The front of a toy's brick deck hangs on two upright 6 mm rods. This link joins the right-hand rod to a pin in the deck. Datum: the rod's axis, at the height of the pin's axis.

The pin lies level and points rearward, 1.25 mm outboard of the datum. It starts 10.1 mm behind the datum, has a neck with 45° flanks at 13.4, and is a 6 mm round up to a collar at 23.0. On the upright rod, other connectors leave only the stretch from 6.6 mm below the datum to 1.0 above, and its full 6 mm ends 0.7 below. From 9.2 to 1.2 below the datum the rod is a cross of four ribs, each 2.1 mm thick, whose crests lie on the 6 mm round.

The deck with its link is lowered over the rod's free upper end. It weighs little: allow 0.1 N here, plus a child's handling. The link must hold the rod by friction and let the pin snap in. 50,000 a year.

The free stretch of rod lies mostly below the pin, so a level link won't fit. The ring's centre sits 2.9 mm under the pin's axis and the arm climbs 8° toward it. The ring is 6 mm thick and, tilted, takes up about 7.4 mm of the 7.6 available.

Sideways, the arm turns 5° outboard, but the socket itself stays parallel to the pin and is set over by 1.25 mm. The pin then enters without being bent. The jaws end at 18.4 mm, clear of the collar.

Because the link goes over the rod's end, the ring can be closed. Its bore is 5.98 mm, 0.02 tight, with a cone underneath to lead it on. The socket's jaws must spring, so the link is acetal. It is injection moulded, parted at its lower face so that the jaws can open as they leave the core.

The part in build123d (millimetres):

```python
"""Right bracket. The origin is the ring's centre, on the rod's axis and 2.9 mm below the brief's datum; x runs rearward, y outboard, z up."""

from math import atan2, degrees, sqrt
from typing import NamedTuple
from build123d import *

LOW = (Align.CENTER, Align.CENTER, Align.MIN)
AHEAD = (Align.MIN, Align.CENTER)
LEAD_IN = 0.4  # at the mouths of bores, slots and cradles
RING_GRIP = 0.02  # closed rings


class Gauge(NamedTuple):
    rod: float  # rod diameter
    rib: float  # thickness of the rod's four ribs
    end: float  # round length at each end of a rod
    neck: float  # neck diameter
    thick: float  # connector thickness
    wide: float  # over the jaws
    bore: float  # hub bore
    web: float
    floor: float  # socket floor, on which a rod's end bears
    pocket: float  # width of the flange pocket
    root: float  # radius at the jaws' roots
    lock: float  # locking ribs, whose flanks wedge in the neck or the grooves
    ride: float  # how far each jaw opens as a rod is clipped in crosswise
    tip: float  # jaw tips
    barb: float = 0.28  # each jaw's lip over the rod
    pinch: float = 0.04  # how far each jaw stays sprung on a rod that lies end-on
    bite: float = 0.06  # the same, crosswise


LARGE = Gauge(rod=6.0, rib=2.1, end=6.0, neck=3.7, thick=6.0, wide=9.2, bore=6.25, web=1.3, floor=10.1, pocket=6.02, root=0.6, lock=13.4, ride=0.27, tip=18.7)
SOCKET_STEP = 45
JAW_DRAFT, JAW_ROUND = 0.5, 0.3  # outer faces and corners of the connectors
SPAN_AMBER = 37.5  # between the axes of the two upright rods
FRAME_X = SPAN_AMBER / 2
PITCH = 8
SIDE_HOLE_Z = 5.8
DECK_Z = 19.5
DECK_PIN_X = 2.5 * PITCH
BRACKET_Z, BRACKET_SLOPE = 22.4, 8


def flank_foot(g):
    """Where the two 45 degree flanks of a locking rib would meet, from the socket's middle."""
    return g.rib / sqrt(2) - g.bite


def cross_half(g):
    """Half the width of a rod that lies with its grooves toward the jaws."""
    return (g.rib / 2 + sqrt(g.rod**2 - g.rib**2) / 2) / sqrt(2)


def groove_start(g):
    """The notch behind a locking rib, in which the edge of a crosswise rod lies; the jaw's groove runs on from there."""
    notch = cross_half(g) + 0.03
    return g.lock + notch - flank_foot(g), notch


def socket_slot(g):
    """One socket seen from above: flange pocket, locking ribs, jaws and their lead-in."""
    pocket, crest, foot, jaw, lead = g.pocket / 2, cross_half(g) - g.ride, flank_foot(g), g.rod / 2 - g.barb, g.rod / 14
    start, notch = groove_start(g)
    side = [(g.floor, pocket), (g.lock - pocket + foot, pocket), (g.lock - crest + foot, crest), (g.lock + crest - foot, crest), (start, notch),
            (start + 2 * (notch - jaw), jaw), (g.tip - lead, jaw), (g.tip, jaw + lead), (g.tip + 1, jaw + lead)]
    with BuildSketch() as slot:
        Polygon(*[(x, -y) for x, y in side], *side[::-1], align=None)
        fillet(slot.vertices().group_by(Axis.X)[0], g.root)
        fillet([v for v in slot.vertices() if abs(abs(v.Y) - crest) < 1e-6], 0.4)
    return slot.sketch


def lip_height(g):
    """Where a jaw's groove ends in its lips, above and below the middle."""
    return sqrt((g.rod / 2 - g.pinch) ** 2 - (g.rod / 2 - g.barb) ** 2)


def jaw_grooves(g):
    """The grooves that pinch a rod end-on, and the ramps that lead it in from either face."""
    start, jaw = groove_start(g)[0] + 0.02, g.rod / 2 - g.barb
    ramp = [(jaw - 0.05, lip_height(g) + 0.1), (jaw + 0.25, g.thick / 2 + 0.1), (jaw + 0.3, g.thick)]
    side = [(y, -z) for y, z in ramp[::-1]] + ramp
    with BuildPart() as cutter:
        with BuildSketch(Plane.YZ.offset(start)):
            Circle(g.rod / 2 - g.pinch)
            Polygon(*side, *[(-y, z) for y, z in side[::-1]], align=None)
        extrude(amount=g.tip + 0.5 - start)
    return cutter.part


def web_pockets(g, sockets):
    with BuildSketch() as pockets:
        with PolarLocations(0, sockets, 0, SOCKET_STEP * sockets):
            Rectangle(g.floor - g.web, g.wide - 2 * g.web, align=AHEAD)
        Circle(g.wide / 2, mode=Mode.SUBTRACT)
        if sockets > 1:
            with PolarLocations(0, sockets - 1, SOCKET_STEP / 2, SOCKET_STEP * (sockets - 1)):
                Rectangle(g.floor + 1, g.web, align=AHEAD, mode=Mode.SUBTRACT)
        fillet(pockets.vertices(), g.web / 2)
    return pockets.sketch


BRACKET_ASIDE, BRACKET_SOCKET_Z, BRACKET_TIP = FRAME_X - DECK_PIN_X, DECK_Z + SIDE_HOLE_Z - BRACKET_Z, LARGE.tip - 0.3
BRACKET_YAW = degrees(atan2(BRACKET_ASIDE, (LARGE.floor + LARGE.tip) / 2))


def bracket_skin():
    g = LARGE
    with BuildPart() as skin:
        with BuildSketch(Plane.XY.offset(-g.thick / 2 - 1)) as plan:
            Circle(g.wide / 2)
            Rectangle(BRACKET_TIP, g.wide, align=AHEAD, rotation=BRACKET_YAW)
            fillet([v for v in plan.vertices() if v.X > g.floor], JAW_ROUND)
        extrude(amount=2 * g.thick, taper=JAW_DRAFT)
        Box(3 * g.tip, 3 * g.wide, g.thick, rotation=(0, -BRACKET_SLOPE, 0), mode=Mode.INTERSECT)
    return skin.part


def make_left_bracket():
    """The left-hand link, which climbs from the upright rod to the deck's pin; the right one is its mirror image."""
    g, bore = LARGE, (LARGE.rod - RING_GRIP) / 2
    with BuildPart() as link:
        add(bracket_skin())
        with BuildSketch():
            add(web_pockets(g, 1), rotation=BRACKET_YAW)
            with Locations((0, BRACKET_ASIDE)):  # the socket is set over to meet the deck's pin without bending it
                add(socket_slot(g))
            Circle(bore)
        extrude(amount=2 * g.thick, both=True, mode=Mode.SUBTRACT)
        with Locations((0, BRACKET_ASIDE, BRACKET_SOCKET_Z)):
            add(jaw_grooves(g), mode=Mode.SUBTRACT)
        with Locations((0, 0, -g.thick / 2 - 1)):  # lead-in
            Cone(bore + LEAD_IN, bore, 2.2, align=LOW, mode=Mode.SUBTRACT)
    return link.part


with BuildPart() as link:
    mirror(make_left_bracket(), about=Plane.XZ)

result = link.part
```
